The turning seam of a robot joint must be closed against dust and splashing water, on 9,000 joints a year. One side is a smooth PTFE sleeve, 115.6 mm across, 11 mm long and 1 mm thick, which has a 1 mm wide slit from end to end and ends flush with its link; the other is the end face of a housing, 113 to 118 mm across, which stands 0.5 mm beyond the sleeve's end and turns at up to 180°/s. The joint gets warm in use, and grease may reach the seam.

A lip seal needs a groove, and there is none here. A rubber ring stretched over the sleeve can close the gap with its edge instead.

It is 6 mm wide: 5.5 mm grip the sleeve and the last 0.5 mm bridges the seam, so the edge wipes the housing's face. That face moves at only about 0.058 x π = 0.18 m/s.

The bore is moulded at 114.1 mm, 1.5 mm under the sleeve. Rubber grows much more than its seat when warm, by roughly 0.7 mm on this diameter for 40 K, and about half the grip is then left. The outside is moulded at 118 mm, which gives a wall of 1.95 mm that does not roll over. NBR withstands grease.

A plain bore would not keep water out at the sleeve's slit: it would bridge the slit and leave a channel of 1 x 1 mm under the rubber, from the uncovered part of the sleeve to the seam. So the bore has a moulded rib across the full 6 mm, 1.2 mm wide and 1 mm high, which is pressed into the slit and fills it.

The rib needs a sleeve of another material. For 40 K, PTFE grows about 360 x 40 x (0.00012 - 0.000023) = 1.4 mm more round its girth than the aluminium link, which would shut the slit and force the rib out or lift the sleeve. The sleeve's designer is therefore asked to mould it in PBT with 30% glass, with the same sizes and slit. At about 0.00003 per K, the sleeve then grows only 0.1 mm more than the link, and the rib stays in place. It can still be opened to go round the link: even bent out flat, it strains by only 1 / 114.6 = 0.9%, which this PBT bears.

The part in FreeCAD (millimetres):

```python
"""Large flat ring."""

import FreeCAD as App
import Part
from FreeCAD import Vector

NECK_STEP = 1.2  # a neck lies this far under its link's skin
RING_T = 1
FLAT_RING_W = 6
FLAT_RING_T = 1.2
FLAT_RING_GRIP = 1.5
RIB_W = 1.2  # the rib fills the sleeve's slit, which is 1 wide and as deep as the sleeve is thick
LARGE_NECK_D = 116


def plain_ring(bore, d, length):
    return Part.makeCylinder(d / 2, length).cut(Part.makeCylinder(bore / 2, length))


bore = LARGE_NECK_D - 2 * NECK_STEP + 2 * RING_T

part = plain_ring(bore - FLAT_RING_GRIP, bore + 2 * FLAT_RING_T, FLAT_RING_W)
rib = Part.makeBox(
    2 * RING_T, RIB_W, FLAT_RING_W,
    Vector((bore - FLAT_RING_GRIP) / 2 - RING_T, -RIB_W / 2, 0),
)  # its outer half lies in the wall

result = part.fuse(rib).removeSplitter()
Part.show(result)
```
